- Purpose: hold a pair of thrust bearings against a steel block inside an electric cylinder, and carry a rubber end stop.
- Datum: the block's front face, with distances toward the load.
- Bearings: outer rings of 72 mm diameter stand out 27 mm from that face. Only the outer rings may be touched, and only outside 60 mm diameter. They must be clamped whatever their width tolerance.
- Block: six M6 screws on an 83 mm circle come through it and stand out 10 mm. A 5 mm dowel stands out 8 mm on the same circle, at the top, midway between two of the evenly spaced screws.
- Screw: a 40 mm ball screw turns through the middle.
- End stop: a ring, 63 mm outside and 48 inside, is bonded on the front and must be centred.
- Room: a 95 mm bore all round.
- Pull through the bearings: 25 kN at worst. 300 a year.

A cup does all of this, and every face that matters is round, so it is turned from thick C45 tube, then drilled and tapped.

The seat is 26.4 mm deep while the rings stand out 27 mm. The 0.6 mm gap stays open, so the M6 screws always clamp the rings. The floor is 6 mm thick; at 25 kN its shear is 25,000 / (π x 72 x 6) = 18 MPa. A 1 mm relief of 60 mm diameter keeps the floor off the inner ring.

The outside is 94 mm, 1 mm under the bore around it. That leaves an 11 mm wall for six M6 threads, 13 mm deep. The dowel hole is 5.2 mm for a 5 mm dowel: the rings alone centre the cup, and the dowel only sets its angle. In front, a collar 47.8 mm across and 3 high centres the stop, and a 42 mm bore clears the screw.

CAD program (FreeCAD, mm):

```python
"""Bearing housing. A cup over the thrust bearings: it draws their outer rings onto the rear block's shoulder, and carries the rear buffer, the end stop.

z = 0 is the cup's open rim, 0.6 mm in front of the block's front face; +Z runs toward the load, and +Y up.
"""

import math
import FreeCAD as App
import Part
from FreeCAD import Vector

LEAD_IN = 0.5
CHAMFER = 1
BLIND_PITCHES = 4  # a blind hole is drilled this much deeper than its thread
PITCH = {3: 0.5, 4: 0.7, 5: 0.8, 6: 1, 8: 1.25, 10: 1.5, 12: 1.75}  # ISO 261 coarse
BARREL_L = 900
DOWEL_L = 16
DOWEL_HOLE = DOWEL_L / 2 + 1
REAR_T = 75
REAR_SPIGOT_L = 10
PLATE_T = 25
THRUST_D = 72
THRUST_W = 19
SHOULDER_BORE = 60  # the rear block's shoulder and the housing's floor touch the outer rings only
HOUSING_D, HOUSING_FLOOR, HOUSING_RELIEF, HOUSING_BORE, HOUSING_COLLAR_L = 94, 6, 1, 42, 3
HOUSING_GAP = 0.6  # stays open, so that the screws clamp the outer rings whatever their width
HOUSING_M, HOUSING_SCREWS, HOUSING_PCD, HOUSING_TAP = 6, 6, 83, 13
HOUSING_DOWEL_AT = (0, HOUSING_PCD / 2)
HOUSING_DOWEL_D = 5.2  # clear: the outer rings alone centre the housing
REAR_BUFFER_BORE = 48
LOCKNUT_L = 9
HUB_L = 21
HUB_CLEAR = 1
SHAFT_GAP = 3
SHAFT_L = 65
Y_REAR = BARREL_L + REAR_T
Y_MOTOR = Y_REAR + PLATE_T
Y_MOTOR_SHAFT = Y_MOTOR - SHAFT_L
Y_SCREW_END = Y_MOTOR_SHAFT - SHAFT_GAP
Y_THRUST = Y_SCREW_END - HUB_L - HUB_CLEAR - LOCKNUT_L
Y_HOUSING = BARREL_L - REAR_SPIGOT_L - HOUSING_GAP
Y_REAR_BUFFER = Y_THRUST - 2 * THRUST_W - HOUSING_FLOOR
HOUSING_L = Y_HOUSING - Y_REAR_BUFFER


def ring_of(pcd, angles):
    return [(pcd / 2 * math.cos(math.radians(a)), pcd / 2 * math.sin(math.radians(a))) for a in angles]


HOUSING_HOLES = ring_of(HOUSING_PCD, range(0, 360, 360 // HOUSING_SCREWS))


def chamfered(*corners):
    """A half section as (radius, z) points; a third number chamfers that corner."""
    points = []
    for k, (r, z, *size) in enumerate(corners):
        for other in (corners[k - 1], corners[(k + 1) % len(corners)]) if size else ():
            share = size[0] / math.dist((r, z), other[:2])
            points.append((r + (other[0] - r) * share, z + (other[1] - z) * share))
        if not size:
            points.append((r, z))
    return points


def half_section(points):
    corners = [Vector(r, 0, z) for r, z in points]
    return Part.Face(Part.makePolygon(corners + corners[:1]))


def holes(part, places, d, depth):
    """Flat-bottomed holes, cut into the part from its open rim."""
    return part.cut([Part.makeCylinder(d / 2, depth, Vector(x, y, 0)) for x, y in places])


def tapped(part, places, m, depth):
    """Blind threads, with the drilled hole beyond them."""
    part = holes(part, places, m - PITCH[m], depth + BLIND_PITCHES * PITCH[m])
    return holes(part, places, m, depth)


def housing_section():
    outside, seat, relief, bore, collar = HOUSING_D / 2, THRUST_D / 2, SHOULDER_BORE / 2, HOUSING_BORE / 2, REAR_BUFFER_BORE / 2 - 0.1
    floor, nose = HOUSING_L - HOUSING_FLOOR, HOUSING_L + HOUSING_COLLAR_L
    return chamfered((seat, 0, LEAD_IN), (outside, 0, LEAD_IN), (outside, HOUSING_L, CHAMFER), (collar, HOUSING_L), (collar, nose, LEAD_IN), (bore, nose, LEAD_IN),
                     (bore, floor + HOUSING_RELIEF), (relief, floor + HOUSING_RELIEF), (relief, floor), (seat, floor))


housing = half_section(housing_section()).revolve(Vector(0, 0, 0), Vector(0, 0, 1), 360)
housing = tapped(housing, HOUSING_HOLES, HOUSING_M, HOUSING_TAP)
housing = holes(housing, [HOUSING_DOWEL_AT], HOUSING_DOWEL_D, DOWEL_HOLE)

result = housing
Part.show(result)
```
